A wall-roughening machine has a welded slide that runs on four housed ball bushes. This part joins one bush to the slide's side tube.

- Datum: the middle of the bush's flat mounting face, which points up.
- The bush is 76 mm across and 130 mm long. Four M6 screws come up through it at 54 mm across by 100 mm along, and stand 6.4 mm above its face.
- The side tube runs lengthwise above. Its underside spans from 28 to 68 mm outboard of the datum, with 4 mm corner radii.
- Load: up to 2.2 kN pressing up or pulling down through the bush.
- Grit and vibration; the slide is painted after welding.
- 400 a year.

The bush sits inboard of the tube, so this is a short cantilever that also has to hold four threads. An S235 plate, laser-cut, tapped M6 and welded under the tube, does both.

It is 8 mm thick. The screws reach 6.4 mm, so they end inside the plate and never touch the tube, which covers part of the two outer holes. Bending at the tube's edge is 2,200 N x 28 mm over the 108 mm that the two outer holes leave of the plate's length, about 53 MPa.

The plate is 102 x 120 mm. Inboard it passes the bush by 2 mm. Outboard it stops at 62 mm, 6 mm short of the tube's outer face, which leaves a ledge for the weld bead. A bead along the tube's inner edge would run into the two outer holes, which reach from 24 to 30 mm outboard, so there it is laid only between them, 80 mm long and centred. Even if no more than those 80 mm of plate carried the load, bending would be 72 MPa, well under the 235 MPa at which S235 yields. M6 screws run in from below keep spatter and paint out of the threads. The corners are rounded to 4 mm.

CAD program (FreeCAD, mm):

```python
"""Bush pad. Its origin lies over the middle of the ball bush; x points outward."""

import FreeCAD as App
import Part
from FreeCAD import Vector

Z = Vector(0, 0, 1)
SIDES = (-1, 1)  # near, far
TUBE = 40
HALF = TUBE / 2
THICK = 8
SC25L = dict(shaft=25, h=26, w=76, long=130, tall=51.5, wing=42, bush=40, holes=(54, 100), thread=8, deep=18, through=7)
GUIDE_Y = 352
PAD_L = 120
MAST_Y = 400


def grid(dx, dy):
    return [(i * dx / 2, j * dy / 2) for i in SIDES for j in SIDES]


def lug(corners, holes, thickness=THICK):
    """A lug of plate from its corners (x, y, radius), with holes (diameter, x, y)."""
    points = [Vector(x, y, 0) for x, y, r in corners]
    face = Part.Face(Part.makePolygon(points + points[:1]))
    piece = face.extrude(Z * thickness)
    for x, y, r in corners:
        if r:
            middle = Vector(x, y, thickness / 2)
            piece = piece.makeFillet(r, [e for e in piece.Edges if e.CenterOfMass.distanceToPoint(middle) < 0.001])
    for d, x, y in holes:
        piece = piece.cut(Part.makeCylinder(d / 2, thickness, Vector(x, y, 0), Z))
    return piece


inner, outer, end = -SC25L["w"] / 2 - 2, MAST_Y + HALF - GUIDE_Y - 6, PAD_L / 2

result = lug([(inner, -end, 4), (outer, -end, 4), (outer, end, 4), (inner, end, 4)], [(6, x, y) for x, y in grid(*SC25L["holes"])])
Part.show(result)
```
